- Purpose: slow a hydraulic piston over the last 20 mm of its outward stroke. It arrives at up to 134 mm/s.
- The piece sits on the rod, on a land of 27.95 mm diameter, between the piston's face and a shoulder 20 mm away. The shoulder is 37.9 mm in diameter. A nut behind the piston clamps the stack.
- Ahead is the cylinder's gland, with a bore of 45 mm, 27 mm deep and chamfered at its mouth. Once this piece enters, the oil in front of the piston can leave only through the gap between the two.
- The piston's whole push, 81 kN at worst, passes through the piece to the shoulder.
- Needed: ten a year, running in clean mineral oil.

Two jobs meet here: a spacer under 81 kN and a throttle with a fine gap. C45 steel suits both. On the shoulder the bearing area is about 469 mm², so the pressure is 173 MPa.

The outside is 44.88 mm, which leaves 0.06 mm a side in the 45 mm bore. A gap that small only works if the outside runs true to the bore, so both are turned in one chucking. The bore is 28 mm, a close fit on the land.

The leading 5 mm taper down to 44.08 mm. There the gap starts at 0.46 mm a side and closes gradually, so the braking builds up instead of hitting at once, and the sleeve finds its way in if the rod sits slightly off centre. The length is the 20 mm between piston and shoulder, which is also the cushion's stroke. Bore edges have 0.5 mm chamfers.

The part in CadQuery (millimetres):

```python
"""Large cushion sleeve."""

import cadquery as cq

CUSHION_LONG, CUSHION_STEP, CUSHION_PLAY, CUSHION_TAPER = 20, 5, 0.12, (0.8, 5)  # step, play and taper on diameters
LARGE = dict(rod=40, land=28)


def bore_of(d, long, edge):
    return [(d + 2 * edge, 0), (d, edge), (d, long - edge), (d + 2 * edge, long)]


def cushion_sections(c):
    d, (less, taper) = c["rod"] + CUSHION_STEP - CUSHION_PLAY, CUSHION_TAPER
    return [(d - 1, 0), (d, 0.5), (d, CUSHION_LONG - taper), (d - less, CUSHION_LONG)], bore_of(c["land"], CUSHION_LONG, 0.5)


def turned(outside, inside):
    """A round piece from its half section."""
    return (
        cq.Workplane("XZ")
        .polyline([(d / 2, z) for d, z in outside + inside[::-1]])
        .close()
        .revolve(360, (0, 0), (0, 1))
    )


result = turned(*cushion_sections(LARGE))
```
